Six times a year we need the sliding rod that carries a walking robot's foot, compresses its spring and moves a position sensor, so that the foot's load can be read. Heights are from the lower face of its housing with the foot unloaded: the foot's top is at -12 mm and has an M6 stud 10 mm long; a 10 mm bush lies from 2 to 12 mm behind a 2 mm felt wiper, and a 6 mm bush from 47 to 53 mm; the 12 mm spring is 28 mm long and ends against the housing at 47 mm; the sensor's M3 rod starts at 50 mm, and its case at 70 mm. A fixed guide screw at 15 mm, with a 2.5 mm dog reaching to 3.5 mm from the axis, must stop the rod from turning or dropping out over a 12 mm stroke; the load is 64 N along the axis or 25 N sideways at the sole, 34 mm below the housing.

Two bush sizes make this a stepped rod, turned from both ends in 7075-T6: 9.92 mm below and 5.92 mm above, 0.08 mm under the bushes so that it slides freely. Strength is no issue: 25 N at the sole puts 24 N on the upper bush, 31 mm from the thin stem's root, which gives about 36 MPa there.

A 12 mm collar from 17.5 to 19 mm seats the spring at its 28 mm length. The stem ends at 56 mm, so at full stroke it stops 2 mm short of the sensor's case.

A milled groove, 15 mm long and 2.6 mm wide, takes the guide screw. Its upper end rests on the dog when the foot hangs free. At full stroke 0.5 mm is left, so the dog isn't hit there. The groove starts 1.25 mm above the housing's face, so it never opens a path past the wiper.

The lower end is tapped M6 for the foot, the upper M3 for the sensor.

The part in build123d (millimetres):

```python
"""Plunger."""

from build123d import *

POINT = 0.3
SHAFT_CHAMFER = 0.4
TRAVEL = 12
PLUNGER_D, STEM_D, SLIDE_PLAY, STEM_END = 10, 6, 0.08, 56
PLUNGER_OUT = TRAVEL  # the stroke ends with the housing on the foot's top
COLLAR_D, COLLAR_AT, SPRING_SEAT = 12, 17.5, 19
GUIDE_SCREW_AT = 15
DOG_D = 2.5
DOG = 2
GUIDE_GROOVE, GUIDE_FLOOR = (TRAVEL + DOG_D + 0.5, DOG_D + 0.1), 3.2
GUIDE_GROOVE_AT = GUIDE_SCREW_AT + (DOG_D - GUIDE_GROOVE[0]) / 2
STUD_D = 6
FOOT_THREAD, FOOT_DRILLED, STEM_THREAD, STEM_DRILLED = 12, 14, 8, 10
UP = (Align.CENTER, Align.CENTER, Align.MIN)
DOWN = (Align.CENTER, Align.CENTER, Align.MAX)
FLIP = Rot(180, 0, 0)


def boss(d, z0, z1, mode=Mode.ADD):
    """A round from z0 to z1 at each of the current locations."""
    with Locations((0, 0, min(z0, z1))):
        Cylinder(d / 2, abs(z1 - z0), align=UP, mode=mode)


def bore(d, z0, z1):
    boss(d, z0, z1, Mode.SUBTRACT)


def blind_hole(d, depth, drill_d, drilled):
    """A tapped or reamed hole down from the current locations, with the drill's point under it."""
    bore(d, -depth, 0)
    bore(drill_d, -drilled, 0)
    with Locations((0, 0, -drilled)):
        Cone(0, drill_d / 2, POINT * drill_d, align=DOWN, mode=Mode.SUBTRACT)


def key_outline(length, width, floor, z=0):
    """A round-ended key or groove along z, on the +x side of a shaft."""
    with BuildSketch(Plane.YZ.offset(floor)) as outline:
        with Locations((0, z)):
            SlotOverall(length, width, rotation=90)
    return outline.sketch


def rims(builder, *places):
    """The circular edges about z at each (diameter, height)."""
    circles = builder.edges().filter_by(GeomType.CIRCLE)
    return [e for e in circles if any(abs(2 * e.radius - d) < 1e-3 and (e.arc_center - Vector(0, 0, z)).length < 1e-3 for d, z in places)]


with BuildPart() as plunger:
    boss(PLUNGER_D - SLIDE_PLAY, -PLUNGER_OUT, COLLAR_AT)
    boss(COLLAR_D, COLLAR_AT, SPRING_SEAT)
    boss(STEM_D - SLIDE_PLAY, SPRING_SEAT, STEM_END)
    chamfer(rims(plunger, (PLUNGER_D - SLIDE_PLAY, -PLUNGER_OUT), (STEM_D - SLIDE_PLAY, STEM_END)), SHAFT_CHAMFER)
    with Locations(FLIP * Pos(0, 0, PLUNGER_OUT)):
        blind_hole(STUD_D, FOOT_THREAD, STUD_D - 1, FOOT_DRILLED)
    with Locations((0, 0, STEM_END)):
        blind_hole(3, STEM_THREAD, 2.5, STEM_DRILLED)
    extrude(key_outline(*GUIDE_GROOVE, GUIDE_FLOOR, GUIDE_GROOVE_AT), amount=DOG, mode=Mode.SUBTRACT)

result = plunger.part
```
